To tighten a robot's track chain, an M6 screw must push the front idler's axle forward along a slot in the side plate; this part passes the push on. Take the axle's centre on the plate's inner face as datum. The axle's M8 thread comes through the plate there and takes a nut 13 mm across flats, which clamps this part and must be reached with a socket. The screw runs parallel to the plate, 11 mm inward from its face, and comes from behind. At the rear end of the travel its fixed lug stands 21.5 mm behind the axle. The push is up to 300 N while the nut is loose; once tight, the nut holds the axle by friction. Mud and rain reach it. Two are needed a year.

The screw's line lies 11 mm off the plate, so the push has to step down to the axle. A strip of 3 mm S235 with one square bend does this: the foot lies under the nut with an 8.4 mm hole, and the tab stands up in front of the screw.

The tab is 19 mm high, so the screw meets it well below its top. At 20 mm width the bending stress is 300 × 9.5 / (20 × 3² / 6) = 95 MPa. Across the hole only 11.6 mm of the foot is left; even if the whole moment reached it, the stress would be 300 × 9.5 / (11.6 × 3² / 6) = 164 MPa, below the 235 MPa at which S235 yields. Its inner face stands 14 mm from the axle, which leaves room for a socket round the nut. Its outer face, at 17 mm, still clears the lug by 4.5 mm at the rear end of the travel. The foot runs 10 mm past the axle on the other side, so the whole nut bears on it. The outer corners have a 3 mm radius. Laser and a standard brake tool make it, and paint protects it from rust.

The part in build123d (millimetres):

```python
"""Tension yoke. Lies under the idler's nut; the tension screw pushes on its tab."""

from build123d import *

CLEAR = {2.2: 2.4, 2.5: 2.9, 2.9: 3.2, 3: 3.4, 4: 4.5, 5: 5.5, 6: 6.6, 8: 8.4}  # clearance holes
PLATE_T = 3
PLATE_BEND = 3
YOKE_NOSE, YOKE_TAB, YOKE_W, YOKE_H = 10, 17, 20, 19  # the tab leaves room for a socket on the axle's nut


def rod(d, start, end, mode=Mode.ADD):
    """A cylinder from one point to another."""
    start, end = Vector(start), Vector(end)
    with Locations(Plane((start + end) / 2, z_dir=end - start)):
        Cylinder(d / 2, (end - start).length, mode=mode)


def bore(d, start, end):
    rod(d, start, end, Mode.SUBTRACT)


def folded(corners, t, r):
    """The section of a sheet whose middle runs through the corners, with square bends of inside radius r."""
    points = [Vector(p) for p in corners]
    normals = [Vector(0, 0, 1).cross(b - a).normalized() for a, b in zip(points, points[1:])]
    shifts = [normals[0], *(a + b for a, b in zip(normals, normals[1:])), normals[-1]]
    left, right = ([p + s * (way * t / 2) for p, s in zip(points, shifts)] for way in (1, -1))
    with BuildSketch() as section:
        with BuildLine():
            Polyline(*right, *left[::-1], close=True)
        make_face()
        for k in range(1, len(points) - 1):
            inside, outside = (left, right) if normals[k - 1].cross(normals[k]).Z > 0 else (right, left)
            fillet(section.vertices().sort_by_distance(inside[k])[0], r)
            fillet(section.vertices().sort_by_distance(outside[k])[0], r + t)
    return section.sketch


mid = PLATE_T / 2
with BuildPart() as yoke:
    extrude(Plane.XZ * folded([(-YOKE_NOSE, mid), (YOKE_TAB - mid, mid), (YOKE_TAB - mid, YOKE_H)], PLATE_T, PLATE_BEND), amount=YOKE_W / 2, both=True)
    fillet(yoke.edges().filter_by(Axis.Z).group_by(Axis.X)[0] + yoke.edges().filter_by(Axis.X).group_by(Axis.Z)[-1], PLATE_T)
    bore(CLEAR[8], (0, 0, 0), (0, 0, PLATE_T))

result = yoke.part
```
